Measured from its front edge, this top plate of a lift's drive housing carries a size 23 stepper at 35.4 mm (four M5 bolts on a 47.14 mm square, 38.1 mm pilot, 0.42 kg, hanging below) and a flanged bearing boss at 79.2 mm, with a 15.95 mm spigot and two M3 threads 11.5 mm either side of its axis. A toothed belt joins their shafts above the plate with a pull of up to 60 N, and the motor must shift at least 0.7 mm either way to tension it. The plate rests on two walls 56.4 mm wide and 6.35 mm thick, whose outer faces are 101.6 mm apart. Each wall has two M2.5 threads in its top edge, at the middle of its thickness and 15 mm either side of the plate's centreline. The housing is built 300 times a year.

One flat plate holds both axes, so the belt's pull closes within it and the shafts stay parallel. It is milled from aluminium bar, 56.4 × 101.6 × 3.2 mm, and anodised.

The boss is the fixed end: its hole is reamed to 16 mm, with two 3.4 mm holes for its screws.

The motor is the moving end. Its pilot opening and four bolt holes are slots with 1.6 mm of travel towards the boss, or 0.8 mm either way. The pilot slot is 38.3 mm wide, so the pilot guides the motor sideways while the belt is tensioned. Between this opening and the boss's hole 15.8 mm of plate remains to carry the pull.

Four countersunk M2.5 screws fix the plate to the walls, two over the middle of each wall's edge. Their heads lie flush, below the belt.

CAD program (CadQuery, mm):

```python
"""Motor plate."""

import cadquery as cq

CLEAR = {2: 2.4, 2.5: 2.9, 3: 3.4, 4: 4.5, 5: 5.5}
COUNTERSINK = {2: 4.4, 2.5: 5.5, 4: 9.4}
LEAD_IN = 0.3
WIDTH = 56.4
SCREW_Y = 79.2
HEAD_L = 101.6
PLATE_T = 3.2
WALL_T = 6.35
WALLS = (WALL_T / 2, HEAD_L - WALL_T / 2)
WALL_SCREWS = (-15, 15)
CENTRES = 43.8
MOTOR_Y = SCREW_Y - CENTRES
MOTOR_SLIDE = 1.6
MOTOR_BOLTS = 47.14
MOTOR_PILOT = 38.1
PILOT_SLOT = MOTOR_PILOT + 0.2
MOTOR_SCREWS = [(i * MOTOR_BOLTS / 2, MOTOR_Y + j * MOTOR_BOLTS / 2) for j in (-1, 1) for i in (-1, 1)]
BOSS_D = 16
BOSS_SCREWS = (-11.5, 11.5)

plate = (
    cq.Workplane("XY")
    .box(WIDTH, HEAD_L, PLATE_T, centered=(True, False, False))
    .faces(">Z")
    .workplane(origin=(0, 0, PLATE_T))
    # the motor slides to tension the belt
    .pushPoints([(0, MOTOR_Y)])
    .slot2D(MOTOR_SLIDE + PILOT_SLOT, PILOT_SLOT, 90)
    .cutThruAll()
    .pushPoints(MOTOR_SCREWS)
    .slot2D(MOTOR_SLIDE + CLEAR[5], CLEAR[5], 90)
    .cutThruAll()
    .pushPoints([(0, SCREW_Y)])
    .cskHole(BOSS_D, BOSS_D + 2 * LEAD_IN, 90)
    .pushPoints([(x, SCREW_Y) for x in BOSS_SCREWS])
    .hole(CLEAR[3])
    .pushPoints([(x, y) for y in WALLS for x in WALL_SCREWS])
    .cskHole(CLEAR[2.5], COUNTERSINK[2.5], 90)
)

result = plate
```
